A belt drive for a machine slide needs one plate to hold its output shaft's bearing housing and its motor. Datum: the shaft's axis, on the plate's pulley side, in mm.

- Carrier: a flat face behind the plate that ends at x −40 at the nearest, with M8 threads at x −130 and −85, y ±30.
- Bearing housing: 45 pilot; flange of 74 behind, with four M5 screws on a 60 circle, on the axes.
- Motor, toward +x: body 83, spigot 40, four M6 threads on a 68 circle, on the axes; up to 6 kg.
- Reducer: 80 teeth on the shaft, 16 on the motor, 5 mm pitch, closed belt 500 long. It must be tensioned here.
- Slide belt: pulls toward −x with up to 1,650 N, 52 in front of the plate.
- 60 a year.

The belt's length fixes the motor's place. With pitch radii of 12.7 and 63.7 mm, a 500 mm belt closes at 119 mm centres. The spigot's hole and the four screw holes are slots that let the motor move 3 mm either way, so the belt is tensioned without an idler.

The plate is 20 mm 6061-T6, milled, with the housing's seat bored. The slide belt pulls 62 mm from its mid-plane: 1,650 x 62 = 102 N m. Over a section 100 x 20 at the carrier's edge that is 15 MPa, far below yield. The thickness also gives the M5 housing screws full threads, tapped right through.

A width of 100 mm covers the motor's body. The outline runs from −150 to 175 mm, which leaves about 16 mm beyond the last screw slot. The corners have a 10 mm radius. Four 9 mm holes take the carrier's screws.

The part in build123d (millimetres):

```python
"""Drive plate."""

import math
from typing import NamedTuple
from build123d import *

LEFT, RIGHT, FRONT, BACK, DOWN, UP = (-1, 0, 0), (1, 0, 0), (0, -1, 0), (0, 1, 0), (0, 0, -1), (0, 0, 1)
PLATE = 20
DRIVE_PLATE_X, DRIVE_PLATE_W = (-150, 175), 100
MOTOR_CENTRES = 119
TAKE_UP = 6
HOUSING_D = 45
FLANGE, FLANGE_PCD = (74, 10), 60
MOTOR_SPIGOT = 40
MOTOR_PCD = 68
PITCH = {2: 0.4, 3: 0.5, 4: 0.7, 5: 0.8, 6: 1, 8: 1.25, 10: 1.5, 12: 1.75, 20: 2.5}
CLEARANCE = {3: 3.2, 4: 4.5, 5: 5.5, 6: 6.6, 8: 9, 10: 11, 12: 13.5}
POINT = 0.3  # of its diameter, the length of a drill's point
WASHERS = {4: (4.3, 9, 0.8), 6: (6.4, 12, 1.6), 8: (8.4, 16, 1.6)}
BASED = (Align.CENTER, Align.CENTER, Align.MIN)


def frame(at, z=UP, x=None):
    return Plane(at, x_dir=x, z_dir=z).location


def point(place, p):
    return tuple((place * Pos(*p)).position)


def way_of(place, way):
    return tuple(Vector(point(place, way)) - place.position)


def along(p, way, distance):
    return tuple(Vector(p) + Vector(way) * distance)


class Row(NamedTuple):
    """Screws or dowels of one size: the way that their heads look, what they pass before the thread, and their seats."""

    kind: str
    d: int
    length: int
    grip: float
    way: tuple
    seats: list

    def on(self, *places):
        return self._replace(way=way_of(places[0], self.way), seats=[point(place, s) for place in places for s in self.seats])

    def over(self, washer):
        return self._replace(grip=self.grip + washer[2], seats=[along(s, self.way, washer[2]) for s in self.seats])


def grid(xs, ys, zs):
    return [(x, y, z) for x in xs for y in ys for z in zs]


CAP = "Cap screw"
DOWEL = "Dowel"
DRIVE_SCREWS = Row(CAP, 8, 30, PLATE, UP, grid((-130, -85), (-30, 30), [0]))
CROSSWISE = (LEFT, RIGHT, FRONT, BACK)
HOUSING_SCREWS = Row(CAP, 5, 20, FLANGE[1], DOWN, [along((0, 0, -PLATE - FLANGE[1]), way, FLANGE_PCD / 2) for way in CROSSWISE])
MOTOR_SCREWS = Row(
    CAP, 6, 30, PLATE + WASHERS[6][2], UP, [along((MOTOR_CENTRES, 0, WASHERS[6][2]), way, MOTOR_PCD / 2) for way in CROSSWISE]
)


def holes(seats, way, d, depth, start=0):
    """Holes that go down from seats which look along the way."""
    with Locations(*(frame(along(seat, way, -start - depth), way) for seat in seats)):
        Cylinder(d / 2, depth, align=BASED, mode=Mode.SUBTRACT)


def blind_holes(seats, way, d, depth, start=0):
    """Holes that end in the drill's point."""
    holes(seats, way, d, depth, start)
    with Locations(*(frame(along(seat, way, -start - depth - POINT * d), way) for seat in seats)):
        Cone(0, d / 2, POINT * d, align=BASED, mode=Mode.SUBTRACT)


def thread_holes(seats, way, d, depth, start=0, pitch=None):
    """Tapped holes, with the tap drill's run-out below the thread."""
    pitch = pitch or PITCH[d]
    holes(seats, way, d, depth, start)
    blind_holes(seats, way, round(d - pitch, 1), 3 * pitch, start + depth)


def thread_depth(row):
    return row.length - row.grip + math.ceil(1.5 * PITCH[row.d])


def clearance(*rows):
    for row in rows:
        holes(row.seats, row.way, row.d if row.kind == DOWEL else CLEARANCE[row.d], row.grip)


def tapped(*rows, through=None):
    for row in rows:
        if through:
            holes(row.seats, row.way, row.d, through, row.grip)
        elif row.kind == DOWEL:
            blind_holes(row.seats, row.way, row.d, row.length - row.grip + 3, row.grip)
        else:
            thread_holes(row.seats, row.way, row.d, thread_depth(row), row.grip)


def rectangle(us, vs):
    return [(us[0], vs[0]), (us[1], vs[0]), (us[1], vs[1]), (us[0], vs[1])]


def prism(axis, span, outline, r=0, mode=Mode.ADD):
    """An outline in the other two axes, with corners of radius r, extruded over a span of this one."""
    plane = {"X": Plane.YZ.offset(span[0]), "Y": Plane.XZ.offset(-span[1]), "Z": Plane.XY.offset(span[0])}[axis]
    with BuildSketch(plane) as section:
        Polygon(*outline, align=None)
        if r:
            fillet(section.vertices(), r)
    extrude(section.sketch, span[1] - span[0], dir=plane.z_dir, mode=mode)


def slots(seats, length, width, depth):
    """Slots along x, cut down from z = 0."""
    with BuildSketch() as section, Locations(*(seat[:2] for seat in seats)):
        SlotCenterToCenter(length, width)
    extrude(section.sketch, -depth, mode=Mode.SUBTRACT)


with BuildPart() as plate:
    prism("Z", (-PLATE, 0), rectangle(DRIVE_PLATE_X, (-DRIVE_PLATE_W / 2, DRIVE_PLATE_W / 2)), 10)
    holes([(0, 0, 0)], UP, HOUSING_D, PLATE)
    slots([(MOTOR_CENTRES, 0)], TAKE_UP, MOTOR_SPIGOT + 0.2, PLATE)
    slots(MOTOR_SCREWS.seats, TAKE_UP, CLEARANCE[MOTOR_SCREWS.d], PLATE)
    clearance(DRIVE_SCREWS)
    tapped(HOUSING_SCREWS, through=PLATE)

result = plate.part
```
